The lower body of a small six-wheel rover: it holds the wheel units and the battery board, and a lid closes it. 2,000 a year. Datum: middle of the underside, x forward, z up.

- Six wheel units bolt to the inner faces of the sides, at y ±61, x -85.5, 0 and 85.5, z 15.7. The corner units have a fixed 7 mm boss, the middle ones a turning 6.3 mm collar; each unit has two M3 threads, 17 apart on a level line.
- The four corner units are gear motors, 24.4 in diameter and 59.5 long behind their face. Their 4 mm shafts stand 14.5 out of it and can't be removed. They go in from above, past the one opposite.
- Tyres begin at y ±66.
- Battery board: 132 x 72, M2.5 holes at 124 x 64, its underside at z 8.
- The lid lies on the sides at z 57. Its ends slope at 45 degrees and take M3 screws at x ±104.5, y ±50, z 44.6.
- Loads: 68 N in all; 0.5 N m from each motor.
- Dry use. No press dies.

The wheel units bolt to two parallel sides, so a tub folded from one sheet does the job: 5052, 2 mm, laser cut and bent on the brake. A motor's 0.5 N m on screws 17 apart puts 29 N on each, about 5 MPa on the hole's edge.

Opposite motors leave only 3 mm between them, so the second of a pair can't be pushed straight out through the wall. Each corner hole therefore runs down into a 4.6 mm slot: the motor goes in tilted, its shaft passes the slot, and its face then covers it.

Floor, slope, end wall and tab form one strip at each end, with 45-degree bends. The tabs lie parallel to the lid's slopes and have 4.2 mm holes for clinch nuts, so the screws go in square. The end walls stop 0.5 mm short of the sides, and round reliefs free the floor's corners. The sides can thus be bent last, and nothing is welded. Four more 4.2 mm holes take the board's standoffs.

The part in build123d (millimetres):

```python
"""Hull. A tub with sloping bow and stern. The deck rests on its sides and is screwed to four tabs; it lifts off with all it carries, to reach cells, boards and wheels."""

import math
from build123d import *

PLATE = 2
CLEAR = {2: 2.4, 2.5: 2.9, 3: 3.4, 4: 4.5}
CLINCH_HOLE = 4.2  # for self-clinching nuts and standoffs, M2.5 and M3
WHEEL_R, HALF_BASE = 40.2, 85.5
MOTOR_SCREWS = 17
MOTOR_BOSS = 7
KEYHOLE = (4.6, 4)
FLOOR_Z, DECK_Z, FLOOR_X, DECK_X = 24.5, 83.5, 94.5, 93
HULL_Y = 63
NOSE_X = 111
TAB_Y, TAB_W, TAB_L, TAB_HOLE = 50, 16, 13.5, 7.5
SUPPLY_HOLES = (124, 64)
UP = (0, 0, 1)
RIGHT = (0, -1, 0)
SIDES = (-1, 1)


def corners(size, centre=(0, 0)):
    return [(centre[0] + i * size[0] / 2, centre[1] + j * size[1] / 2) for i in SIDES for j in SIDES]


def both_sides(half):
    """A closed outline from its half on the +x side of the sketch."""
    return [*half, *((-x, y) for x, y in reversed(half) if x)]


def setback(angle, t):
    """From the outside corner of two flanges to where their bend begins."""
    return 2 * t * math.tan(math.radians(angle) / 2)


def beyond_bend(plane, edge, angle, t):
    """The bend's axis and the next flange's plane. A flange lies from z = 0 to t of its plane and is bent along y = edge, toward +z if the angle is positive."""
    axis_z = 2 * t if angle > 0 else -t
    axis = Axis(plane.from_local_coords((0, edge, axis_z)), plane.x_dir * math.copysign(1, angle))
    return axis, Plane(plane.location * Pos(0, edge, axis_z) * Rot(angle, 0, 0) * Pos(0, 0, -axis_z))


def fold(plane, edge, spans, angle, t):
    """Sheet metal feature: adds a bend over each span of x, and gives the plane of the next flange."""
    axis, flange = beyond_bend(plane, edge, angle, t)
    for x0, x1 in spans:
        section = Face(Wire.make_polygon([plane.from_local_coords((x, edge, z)) for x, z in ((x0, 0), (x1, 0), (x1, t), (x0, t))]))
        revolve(section, axis, abs(angle))
    return flange


MOTOR_HOLES = [(side * MOTOR_SCREWS / 2, 0) for side in SIDES]
DECK_FLAT = DECK_X - setback(45, PLATE)
TAB_CORNER = DECK_Z - FLOOR_Z - (NOSE_X - DECK_X) - PLATE * math.sqrt(2)

short, floor_y, end_y = setback(45, PLATE), HULL_Y - setback(90, PLATE), HULL_Y - PLATE - 0.5
floor_x, rise, top, relief = FLOOR_X - short, NOSE_X - FLOOR_X, DECK_Z - PLATE - FLOOR_Z, PLATE
bow_l, wall_l = rise * math.sqrt(2) - 2 * short, TAB_CORNER - rise - 2 * short
tabs = [(side * TAB_Y - TAB_W / 2, side * TAB_Y + TAB_W / 2) for side in SIDES]
with BuildPart() as hull:
    with BuildSketch():
        Rectangle(2 * floor_x, 2 * floor_y)
        with Locations(*corners((2 * floor_x, 2 * floor_y))):
            Circle(relief, mode=Mode.SUBTRACT)
        with Locations(*corners(SUPPLY_HOLES)):
            Circle(CLINCH_HOLE / 2, mode=Mode.SUBTRACT)
    extrude(amount=PLATE)
    fold(Plane.XY, floor_y, [(relief - floor_x, floor_x - relief)], 90, PLATE)
    with BuildSketch(Plane.XZ.offset(-HULL_Y)):
        Polygon(*both_sides([(FLOOR_X + 2 * PLATE, 2 * PLATE), (NOSE_X, rise), (NOSE_X, top - NOSE_X + DECK_FLAT), (DECK_FLAT, top)]), align=None)
        with Locations((0, WHEEL_R - FLOOR_Z)):
            with GridLocations(HALF_BASE, 0, 3, 1):
                Circle(MOTOR_BOSS / 2 + 0.15, mode=Mode.SUBTRACT)
                with Locations(*MOTOR_HOLES):
                    Circle(CLEAR[3] / 2, mode=Mode.SUBTRACT)
            with GridLocations(2 * HALF_BASE, 0, 2, 1), Locations((0, -KEYHOLE[1] / 2)):
                SlotCenterToCenter(KEYHOLE[1], KEYHOLE[0], rotation=90, mode=Mode.SUBTRACT)
    extrude(amount=PLATE)
    mirror(about=Plane.XZ)
    bow = fold(Plane((0, 0, 0), RIGHT, UP), floor_x, [(relief - floor_y, floor_y - relief)], 45, PLATE)
    with BuildSketch(bow):
        Rectangle(2 * end_y, bow_l, align=(Align.CENTER, Align.MIN))
    extrude(amount=PLATE)
    wall = fold(bow, bow_l, [(-end_y, end_y)], 45, PLATE)
    with BuildSketch(wall):
        Rectangle(2 * end_y, wall_l, align=(Align.CENTER, Align.MIN))
    extrude(amount=PLATE)
    with BuildSketch(fold(wall, wall_l, tabs, 45, PLATE)):
        with GridLocations(2 * TAB_Y, 0, 2, 1):
            Rectangle(TAB_W, TAB_L, align=(Align.CENTER, Align.MIN))
            with Locations((0, TAB_HOLE)):
                Circle(CLINCH_HOLE / 2, mode=Mode.SUBTRACT)
    extrude(amount=PLATE)
    mirror(about=Plane.YZ)

result = hull.part
```
